- A welded box beam carries the head of a gantry machine. This part closes the box from below.
- Datum: the middle of the beam's length and of its inside width. Face plate (20 mm thick) and back plate (10) stand 372 apart inside, 3996 long and 648 high. The roof is 10 thick.
- Seven diaphragms stand on the part, at 0, 650, 1300 and 1993 either side of the middle.
- Under it, feet 60 wide cross the beam at 1270 and 1710 either side, and rest on the columns.
- Hoses and cables pass between each column and the beam, side by side over up to 145. The column's mouth is 240 along the beam and 280 across, with its middle at 1490 and 16.5 behind the datum.
- The head hangs in front and twists the beam with 6.5 kN x 0.43 m = 2.8 kN m.
- 20 beams a year.

The head's twist makes this plate necessary: a closed box is several hundred times stiffer in torsion than the same plates left open below.

It is cut by laser from 10 mm S235, 3996 x 372, and fits between face and back plate, to which it is welded along its whole length. The shear in it is small, 2.8·10⁶ / (2 x 387 x 638 x 10) = 0.6 N/mm². The thickness therefore serves stiffness, not strength.

Each column's lines need a way through. The two openings are 200 x 200 with corner radii of 40. They take the 145 of hoses and cables and lie wholly over the columns' mouths.

They sit at 1490, midway between the feet, with 90 of plate to each foot. The free span between the columns thus stays closed. Beside each opening 86 of plate remain on either side to carry the shear past it.

CAD program (CadQuery, mm):

```python
"""Beam floor."""

import cadquery as cq

EDGE_BREAK = 0.3  # every cut edge is broken so before coating; it is drawn on the outer plates and panels only
COLUMN_X = 1490
BEAM_HALF = 1998
BEAM_Y = (-520, -118)
BEAM_FACE_T = 20
BEAM_T = 10
SIDES = (-1, 1)


def size(span):
    return span[1] - span[0]


BEAM_INSIDE_Y = (BEAM_Y[0] + BEAM_FACE_T, BEAM_Y[1] - BEAM_T)

# cable ways
cable_ways = (
    cq.Workplane("XY")
    .pushPoints([(s * COLUMN_X, 0) for s in SIDES])
    .rect(200, 200)
    .extrude(BEAM_T)
    .edges("|Z")
    .fillet(40)
)

plate = (
    cq.Workplane("XY")
    .box(2 * BEAM_HALF, size(BEAM_INSIDE_Y), BEAM_T, centered=(True, True, False))
    .cut(cable_ways)
    .faces("|Z")
    .edges()
    .chamfer(EDGE_BREAK)
)

result = plate
```
